Please design the plate that carries a car's handbrake bracket. Datum: the lever's pivot, x forward, on the centreline.

Two upright side plates are welded on top. Their inner faces are 22.5 mm apart, and their feet turn outward to 19.25 mm from the centreline, from x = -61 to 69. Between them, moving parts up to 21 mm wide pass down through the plate, which must be open from x = -56 to 43. M8 bolts at x = 71 and -78 hold it from above. Under each bolt it rests on a round spacer, 18 mm in diameter, which is welded to it at the plate's two ends.

Worst load: the bracket lifts against the front bolt with 1.5 kN, while the side plates carry the plate up on both sides of it. The console leaves 60 mm of width. The air is damp. We need 30,000 a year.

The front bolt decides the thickness. It holds the plate down midway between the welds along the feet's outer edges, which lift it 38.5 mm apart: 1.5 kN × 38.5 / 4 = 14.4 Nm. Beside the 9 mm hole, 26 mm of plate is left between the opening and the front end. At 3 mm thick, that would give 14,400 / 39 = about 370 MPa, beyond S355's yield of 355. So the plate is 4 mm thick: 14,400 / 69 = about 210 MPa, which S355 bears. The fourth millimetre lies underneath, so the spacers, and the rubber boot that hangs below them round the pull rod, sit 1 mm lower from the pivot. The boot's designer is asked to make its neck 1 mm shorter, so that it still meets the rod.

The opening runs from x = -58 to 45 and is 22.5 mm wide, flush with the side plates, so it clears the moving parts at both ends and on both sides. The plate is 45 mm wide, which leaves 3 mm outside each foot for the weld. From x = -61, and from x = 67, just short of the feet's front ends, it tapers to an ear at each bolt. The ears end at x = -87 and 80, level with the spacers' edges, where the welds go.

It is pierced and blanked from strip, with 6 mm corners, and electrocoated after welding.

CAD program (CadQuery, mm):

```python
"""Base plate, lying flat: x from the lever's pivot, y from the centreline, z from a face of the plate, not from the pivot."""

import cadquery as cq

GAP = 22.5  # between the side plates in the finished bracket; they are welded on 0.3 wider, and the bracket's rivets then draw them in
BASE_T = 4  # at 3, the front bolt would bend it beyond yield
BASE_W = 45
BASE_ENDS = (-61, 67)
EAR_ENDS, EAR_W = (-87, 80), 14  # the plate tapers from BASE_ENDS to these, with an ear for each bolt
BASE_OPENING = (-58, 45)
BOLTS_AT, BOLT_HOLE = [(71, 0), (-78, 0)], 9


def window(start, end, width, radius):
    return (
        cq.Workplane("XY")
        .center((start + end) / 2, 0)
        .rect(end - start, width)
        .extrude(BASE_T)
        .edges("|Z")
        .fillet(radius)
    )


side = [
    (EAR_ENDS[1], EAR_W / 2),
    (BASE_ENDS[1], BASE_W / 2),
    (BASE_ENDS[0], BASE_W / 2),
    (EAR_ENDS[0], EAR_W / 2),
]

plate = (
    cq.Workplane("XY")
    .polyline([*side, *[(x, -y) for x, y in side[::-1]]])
    .close()
    .extrude(BASE_T)
    .edges("|Z")
    .fillet(6)
    .cut(window(*BASE_OPENING, GAP, 5))
    .faces(">Z")
    .workplane(origin=(0, 0, BASE_T))
    .pushPoints(BOLTS_AT)
    .hole(BOLT_HOLE)
)

result = plate
```
